The idler stand has two upright posts, 48.3 mm outside and 668 mm apart between axes. The beam on top is pinned to its jacks and can't keep the posts upright, so two of your parts do, centred 132 and 345 mm above the floor. They also keep the posts parallel for the lifting screws inside them.

Floors are out of level. For each degree of slope across the stand, its 17.8 kN load pushes sideways with 310 N at the beam's pins, which stand up to 773 mm above the floor. No slope limit is fixed yet, so tell me the stress per degree.

At the upper position, a cap on each post reaches 34 mm from the post's axis, with its underside 19 mm above your centreline. Make 600 a year.

With the beam pinned, the posts and these two members form a ladder whose stiffness lies in the welded corners. Shared evenly among four tube ends, one degree of slope gives 310 N × 773 mm / 4 = 60 N m, or 21 MPa on the tube's 2,910 mm³. S235 yields at 235 MPa, which this sum reaches at about 11 degrees.

The section is 31.75 mm square tube with a 3.2 mm wall. At the upper position it passes 3 mm under the caps.

It is sawn 628 mm long, and each end is coped to the post's curve, so it seats against the post and sets the spacing. At the outer corners the saw cut stops up to 1.8 mm short of the post, and the weld fills that.

Welded at both ends, the tube is closed. A 4 mm vent in the middle of the lower wall lets hot gas out, and facing down it collects no grinding dust.

The part in CadQuery (millimetres):

```python
"""Cross tube."""

import cadquery as cq

POST_X = 334
POST_D = 48.3
POST_HOLE, VENT_D = POST_D + 0.2, 4  # the post is cold-drawn tube, EN 10305-1, whose outside and bore hold 0.2 as drawn
CROSS = 31.75
CROSS_WALL = 3.2
CROSS_L, COPE_X = 2 * POST_X - 40, POST_X + (POST_HOLE - POST_D) / 2


def box_tube(width, height, wall, length):
    """Hollow section along y."""
    bore = (
        cq.Workplane("XY")
        .box(width - 2 * wall, length, height - 2 * wall)
        .edges("|Y")
        .fillet(0.5 * wall)
    )
    return cq.Workplane("XY").box(width, length, height).edges("|Y").fillet(1.5 * wall).cut(bore)


tube = box_tube(CROSS, CROSS, CROSS_WALL, CROSS_L).rotate((0, 0, 0), (0, 0, 1), 90)

# coped to the posts
posts = (
    cq.Workplane("XY")
    .pushPoints([(-COPE_X, 0), (COPE_X, 0)])
    .circle(POST_HOLE / 2)
    .extrude(CROSS, both=True)
)
tube = tube.cut(posts)

# vent for welding
tube = tube.cut(cq.Workplane("XY").circle(VENT_D / 2).extrude(-CROSS))

result = tube
```
